This 12-tooth pinion of module 0.3 drives a 48-tooth wheel, 9.1 mm away, in a servo's third reduction, with 0.065 N m at stall and about 950 rpm when running free. It turns in grease on a fixed, hardened 2.0 mm pin between thrust faces at z -2.15 and 2.9, where z 0 is the top of the brass wheel that drives it; that wheel's web is 2.0 thick, with a 3.5 bore and twelve keyways out to 3.9, and the driven wheel lies from z 0.5 to 2.7. The servo sells 50,000 a year and is often stalled.

At stall the teeth push with 65 / 1.8 = 36 N, about 36 / (2.2 × 0.3 × 0.3) = 182 MPa at the root, and each tooth works four times for every turn of the wheel. That calls for case-hardened steel, turned, reamed and hobbed before hardening.

Twelve teeth would be undercut at 20 degrees; a shift of +0.35, above the 0.30 needed, avoids that. It also keeps 0.5 mm of steel between the tooth roots and the 2.03 bore.

The teeth run the whole length. Below z 0 they are turned down to 3.93 stubs, which press into the keyways by 0.03 until the full teeth meet the web. No separate key is needed. The stub end stands 0.1 out of the web, so steel takes the thrust there. Above z 0 the teeth are 2.8 long and reach 0.1 past the driven wheel, but a 0.3 chamfer lowers their tips from z 2.5 up. The top 0.2 of that wheel so meets slightly shorter teeth; their roots still run its whole width. In all, 0.15 of end play is left.

CAD program (FreeCAD, mm):

```python
"""Pinion B."""

import math
import FreeCAD as App
import Part
from FreeCAD import Vector

SEAM = 24.8  # upper seam, level with the gear deck
LEAD_IN, EDGE = 0.3, 0.15  # chamfers where a piece is guided in; on other small edges
PINION_B = (0.3, 12, 0.35, 0.03)
PRESSURE_ANGLE, ADDENDUM, DEDENDUM = 20, 0.95, 1.25  # degrees; modules
GAP, END_PLAY = 0.05, 0.1  # between pieces that nearly touch, and under a gear; over a gear
FACE_GAP = 0.5  # between gears that overlap in plan; 0.3 of it is left when all end play is taken up
STUB_PRESS = 0.03
PIN_D = 2.0
PIN_BORE = PIN_D + 0.03
SEAT_L = 1.5
SEAT_PROUD = 0.2
SMALL_HUB = (3.5, 3.9)
WHEEL_A_T, WHEEL_B_T, WHEEL_C_T = 1.0, 1.2, 2.2
BELL_WEB = 2.0
STUB_PROUD = 0.1  # a pinion's steel end stands out of its wheel and takes the thrust
A_STUB, B_STUB, C_STUB = (length + STUB_PROUD for length in (WHEEL_A_T, BELL_WEB, WHEEL_C_T))
A_FACE, C_FACE = WHEEL_B_T + 2 * FACE_GAP - GAP, 4.35
DECK_SEAT_Z = SEAM + SEAT_PROUD - SEAT_L
A_Z = DECK_SEAT_Z + SEAT_L + GAP + A_STUB  # each gear's origin: where its pinion meets its wheel
C_Z = A_Z + A_FACE + GAP + C_FACE
B_Z = C_Z - FACE_GAP
TOP_SEAT_Z = C_Z + C_STUB + END_PLAY
B_FACE = TOP_SEAT_Z - END_PLAY - B_Z


def polar(radius, degrees):
    return Vector(radius * math.cos(math.radians(degrees)), radius * math.sin(math.radians(degrees)), 0)


def tip_diameter(gear):
    module, teeth, shift, _ = gear
    return module * (teeth + 2 * (ADDENDUM + shift))


def half_tooth(gear, r):
    """Half the angle that a tooth takes up at that radius."""
    module, teeth, shift, thinning = gear
    alpha, pitch_r = math.radians(PRESSURE_ANGLE), module * teeth / 2
    thickness = module * (math.pi / 2 + 2 * shift * math.tan(alpha)) - thinning
    roll = math.acos(min(pitch_r * math.cos(alpha) / r, 1))
    return math.degrees(thickness / (2 * pitch_r) + math.tan(alpha) - alpha - math.tan(roll) + roll)


def toothed(gear):
    """An involute gear's outline with round roots, and a tooth on +x."""
    module, teeth, shift, _ = gear
    pitch_r, tip_r, step = module * teeth / 2, tip_diameter(gear) / 2, 360 / teeth
    foot_r, root_r = pitch_r + module * (shift - 1), pitch_r + module * (shift - DEDENDUM)
    start = max(pitch_r * math.cos(math.radians(PRESSURE_ANGLE)), foot_r)
    radii = [start + (tip_r - start) * share for share in (0, 0.15, 0.4, 0.7, 1)]
    foot, edges = half_tooth(gear, start), []
    for k in range(teeth):
        middle = k * step
        sides = []
        for side in (-1, 1):
            flank = [polar(r, middle + side * half_tooth(gear, r)) for r in radii]
            curve = Part.BSplineCurve()
            curve.interpolate(flank)
            rise = [curve.toShape()]
            if start > foot_r:
                rise = [Part.LineSegment(polar(foot_r, middle + side * foot), flank[0]).toShape()] + rise
            sides.append(rise)
        tip = Part.Arc(*(polar(tip_r, middle + share * half_tooth(gear, tip_r)) for share in (-1, 0, 1)))
        root = Part.Arc(polar(foot_r, middle + foot), polar(root_r, middle + step / 2), polar(foot_r, middle + step - foot))
        edges += sides[0] + [tip.toShape()] + sides[1][::-1] + [root.toShape()]
    return Part.Face(Part.Wire(edges))


def pinion_section(gear, hub, stub, face):
    """The teeth are turned down to stubs below z = 0; these are pressed into the wheel's keyways, up to the full teeth."""
    r, stub_r, tip_r = PIN_BORE / 2, (hub[1] + STUB_PRESS) / 2, tip_diameter(gear) / 2
    return [(r + EDGE, -stub), (stub_r - LEAD_IN, -stub), (stub_r, LEAD_IN - stub), (stub_r, 0), (tip_r, 0), (tip_r, face - LEAD_IN), (tip_r - LEAD_IN, face),
            (r + EDGE, face), (r, face - EDGE), (r, EDGE - stub)]


section = pinion_section(PINION_B, SMALL_HUB, B_STUB, B_FACE)
gear = PINION_B

z0, z1 = min(z for _, z in section), max(z for _, z in section)
profile = Part.Face(Part.makePolygon([Vector(x, 0, z) for x, z in section + section[:1]]))
# start the turn between two teeth, so that its seam splits no tooth
profile = profile.rotated(Vector(0, 0, 0), Vector(0, 0, 1), 180 / gear[1])
blank = profile.revolve(Vector(0, 0, 0), Vector(0, 0, 1), 360)
teeth = toothed(gear).translated(Vector(0, 0, z0)).extrude(Vector(0, 0, z1 - z0))

result = blank.common(teeth)
Part.show(result)
```
